- Encloses a lampholder and links a lamp's shade to its tilt joint.
- Datum: the shade's flat top, z = 0, on the head's axis.
- Shade: 80 mm flat, 46 mm hole, four M3 fixings at 30 mm radius.
- Lampholder: 38 mm across, hung from the housing's top. Its lower end must reach z = −4, and it is 97 mm long from its seat. Bush 9.5 mm, and two 3 mm pegs 10.5 mm either side of it.
- Tilt joint: at z = 23 on one side, a 9.6 mm wire collar, with a 4 mm rivet 9.5 mm above and below.
- Earth: one M3 stud inside the top.
- Heat from a 100 W bulb must escape upwards. At least 400 mm² of vents.
- Load: 30 N at the shade's edge, 126 mm from the axis.
- 3,000 a year.

Heat, earthing and a thin wall point to steel. A cup of 1 mm DC01 is drawn, pierced and then coated. It is 94 mm high and tapers from 78 to 66 mm across, with a 4 mm top edge. The blank is about 180 mm, some 2.5 times the mean diameter, so it takes more than one draw.

The lower rim has four tabs, 14 mm wide, turned inwards, with 1.5 mm reliefs beside them so that the bends do not tear. They hold M3 clinch nuts at 30 mm radius and end 24 mm from the axis, 5 mm clear of the lampholder.

Six slots of 42 × 4 mm, three on each of two sides, give about 990 mm². They are punched after drawing, so they keep their shape, and lie a quarter turn away from the tilt joint.

The rivet holes are 4.2 mm, to take up pitch errors. The top has a 9.8 mm hole for the bush, two 3.2 mm holes whose pegs stop the holder turning, and the stud's hole.

CAD program (CadQuery, mm):

```python
"""Socket housing. Heights run up from the shade's mouth, so the brief's z = 0 lies at DECK_Z."""

from math import cos, radians, sin
import cadquery as cq

RIVET_X = 9.5
RIVET_HOLE = 4.2  # its play takes up the scatter of the pitch in tilt joint and housing
COLLAR_D = 9.6  # guards the wires from the sheet's edge
DECK_Z = 132
HOUSING_Z, HOUSING_R, HOUSING_TOP_R, HOUSING_EDGE = 226, 39, 33, 4
HOUSING_T = 1
TAB_W, TAB_END_R, TAB_BEND, TAB_RELIEF, CLINCH_D = 14, 24, 2, 1.5, 4.2  # tabs, turned in at the housing's mouth, to which the shade is screwed
VENTS, VENT_W, VENT_L, VENT_PITCH, VENT_Z = 3, 4, 42, 11, 164
PIVOT_Z = 155
POSTS = 4
POST_R = 30
M3 = 3
EARTH_R = 20
EARTH_AT = 35
SWITCH_HOLE = 9.8
PEG_Y = 10.5
PEG_HOLE = 3.2


def polar(r, angle):
    return r * cos(radians(angle)), r * sin(radians(angle))


def turned(*outline):
    """A solid of revolution about z, from (radius, z) corners."""
    return cq.Workplane("XZ").polyline(outline).close().revolve(360, (0, 0, 0), (0, 1, 0))


def housing_radius(z):
    return HOUSING_R - (HOUSING_R - HOUSING_TOP_R) * (z - DECK_Z) / (HOUSING_Z - DECK_Z)


def housing_body(inset, mouth=DECK_Z):
    top = HOUSING_Z - inset
    body = turned((0, mouth), (housing_radius(mouth) - inset, mouth), (housing_radius(top) - inset, top), (0, top))
    return body.edges(">Z").fillet(HOUSING_EDGE - inset)


def tab_places(low, width=TAB_W):
    """Blocks across the housing's wall at each tab, from low up to the start of the bend."""
    return (
        cq.Workplane("XY", origin=(0, 0, low))
        .polarArray(TAB_END_R, 0, 360, POSTS)
        .rect(HOUSING_R, width, centered=(False, True))
        .extrude(DECK_Z + TAB_BEND - low)
    )


PIVOT_HOLES = [(PIVOT_Z, COLLAR_D + 0.2), (PIVOT_Z - RIVET_X, RIVET_HOLE), (PIVOT_Z + RIVET_X, RIVET_HOLE)]
TOP_HOLES = [((0, 0), SWITCH_HOLE), ((0, PEG_Y), PEG_HOLE), ((0, -PEG_Y), PEG_HOLE), (polar(EARTH_R, EARTH_AT), M3)]


def pierced_cup(tabs):
    """The drawn housing with its holes, and with the given tabs in place of the rim."""
    cup = (
        housing_body(0)
        .cut(housing_body(HOUSING_T))
        .cut(tab_places(DECK_Z, TAB_W + 2 * TAB_RELIEF))
        .union(tabs)
    )
    for spot, diameter in TOP_HOLES:
        cup = cup.cut(
            cq.Workplane("XY", origin=(*spot, HOUSING_Z)).circle(diameter / 2).extrude(-2 * HOUSING_T)
        )
    vents = (
        cq.Workplane("XZ", origin=(0, 0, VENT_Z))
        .rarray(VENT_PITCH, 1, VENTS, 1)
        .slot2D(VENT_L, VENT_W, 90)
        .extrude(2 * HOUSING_R, both=True)
    )
    cup = cup.cut(vents)
    for z, diameter in PIVOT_HOLES:
        cup = cup.cut(
            cq.Workplane("YZ", origin=(0, 0, z)).circle(diameter / 2).extrude(2 * HOUSING_R)
        )
    return cup


room = housing_body(HOUSING_T, DECK_Z + HOUSING_T).edges("<Z").fillet(TAB_BEND - 0.2 - HOUSING_T)
clinch_holes = (
    cq.Workplane("XY", origin=(0, 0, DECK_Z))
    .polarArray(POST_R, 0, 360, POSTS)
    .circle(CLINCH_D / 2)
    .extrude(HOUSING_T)
)
tabs = (
    housing_body(0)
    .edges("<Z")
    .fillet(TAB_BEND - 0.2)
    .cut(room)
    .cut(clinch_holes)
    .intersect(tab_places(DECK_Z))
)

result = pierced_cup(tabs)
```
